An analytical instrument keeps a liquid bottle and a valve's ports in an open recess in its front wall. This part lines the recess and carries both. 500 a year.

Positions are from the centre of the wall's opening (113 wide, 267 high), depths from the wall's rear face.

- Wall: two 4 mm rivets, 40 left and right, 145 up.
- Bottle: 46 across, its axis 2 deep. Its bracket takes two M4 screws, 38 left, 5 and 23 up.
- Valve: behind the recess, mounting face 38 deep, neck 30 across at 29 right and 54 up. Two M3 screws at 12 right, 37 up and 46 right, 71 up.
- Drip chute below: 119 wide inside at the wall, narrowing to 117 at 38 deep, its back wall behind this part, two 4 mm rivets 40 left and right, 127 down.
- One 20 mm cable grommet, 24 left, 107 up.
- Drips of water and solvents must fall into the chute and never reach the electronics behind.

The part is a splash wall with accurate holes, so I cut it from 1.5 mm steel by laser, bend it and powder coat it against the solvents.

The valve's face sets the depth at 38 mm. The bottle then clears the back by 11.5 mm. Outside width is 116 mm, so the side walls stand flush with the 113 mm opening and still enter the chute.

There are walls at both sides and the top but none below. A floor would hold the drips; without one they run down the back sheet, which ends in front of the chute's rear wall.

The top wall carries an 18 mm lip, turned up behind the front wall, for the two upper rivets. It is bent first, while the sheet is still open to the tool. The lower rivets go through the back sheet, 8 mm above its edge.

The bracket's holes are 5.4 mm, for M4 clinch nuts, because nobody can hold a nut behind the recess.

CAD program (OpenSCAD, mm):

```openscad
// Service bay, seen from the front: x to the right, y up, z toward the wall.
// The origin is level with the opening's centre, on the back sheet's rear face, 38 behind the wall's rear face.
// Spots are given as (across, up) from the instrument's own origin; there the opening's centre is (BAY_Y, BAY_Z).

$fn = 96;
eps = 0.1;

SHEET = 1.5;
BAY_Y = -88;
BAY_Z = 265;
BAY_W = 116;
BAY_H = 270;
BAY_D = 38;
LIP = 18;
CHUTE_Z = 58;
BAY_RIVETS = [for (y = [-40, 40]) [BAY_Y + y, BAY_Z + BAY_H / 2 + 10]];
CHUTE_RIVETS = [for (s = [-1, 1]) [BAY_Y + s * 40, CHUTE_Z + 80]];
BOTTLE_Z = 166;
BOTTLE_H = 104;
NECK_IN = 10;
BLOCK_W = 46;
BLOCK_H = 34;
SHELF = [BAY_Y - BLOCK_W / 2, BOTTLE_Z + BOTTLE_H - NECK_IN + BLOCK_H / 2 + 2];
SHELF_SCREWS = [for (z = [-9, 9]) SHELF + [-15, z]];
SELECTOR = [-59, 319];
SELECTOR_SCREWS = [for (s = [-1, 1]) SELECTOR + [s * 17, s * 17]];
BAY_GATE = [-112, 372];
BAY_GROMMET_D = 20;

function arc(centre, r, from, to, steps = $fn / 4) =
    [for (i = [0:steps]) let (a = from + (to - from) * i / steps) centre + r * [cos(a), sin(a)]];

// Holes through the sheet that lies on z = low, at spots from the instrument's origin.
module holes(spots, d, low = 0) {
    for (spot = spots)
        translate([spot[0] - BAY_Y, spot[1] - BAY_Z, low - eps])
            cylinder(d = d, h = SHEET + 2 * eps);
}

// A flange along x, bent up from the pan; its outer face is on y = 0.
module folded(high, t, width, lip = 0) {
    top = lip > 0
        ? concat(
            arc([t, high - 2 * t], t, 180, 90),
            [[lip, high - t], [lip, high]],
            arc([t, high - 2 * t], 2 * t, 90, 180))
        : [[0, high], [-t, high]];
    rotate([90, 0, 90])
        linear_extrude(width, center = true)
            polygon(concat(
                [[-3 * t, 0]],
                arc([-2 * t, 2 * t], 2 * t, -90, 0),
                top,
                arc([-2 * t, 2 * t], t, 0, -90),
                [[-3 * t, t]]));
}

// A sheet pan on z = 0, with flanges at +x, +y and -x; the one at +y has a lip.
module tray(w, h, t, high, lip) {
    bend = 3 * t;
    flat_w = w - 2 * bend;
    flat_h = h - bend;
    y = -bend / 2;
    translate([-flat_w / 2, -h / 2, 0])
        cube([flat_w, flat_h, t]);
    translate([w / 2, y, 0])
        rotate([0, 0, -90])
            folded(high, t, flat_h);
    translate([0, h / 2, 0])
        folded(high, t, flat_w, lip);
    translate([-w / 2, y, 0])
        rotate([0, 0, 90])
            folded(high, t, flat_h);
}

difference() {
    tray(BAY_W, BAY_H, SHEET, BAY_D, LIP);
    holes(BAY_RIVETS, 4.1, BAY_D - SHEET);
    holes(CHUTE_RIVETS, 4.1);
    holes(SHELF_SCREWS, 5.4);
    holes(SELECTOR_SCREWS, 3.4);
    holes([BAY_GATE], BAY_GROMMET_D);
    holes([SELECTOR], 32);
}
```
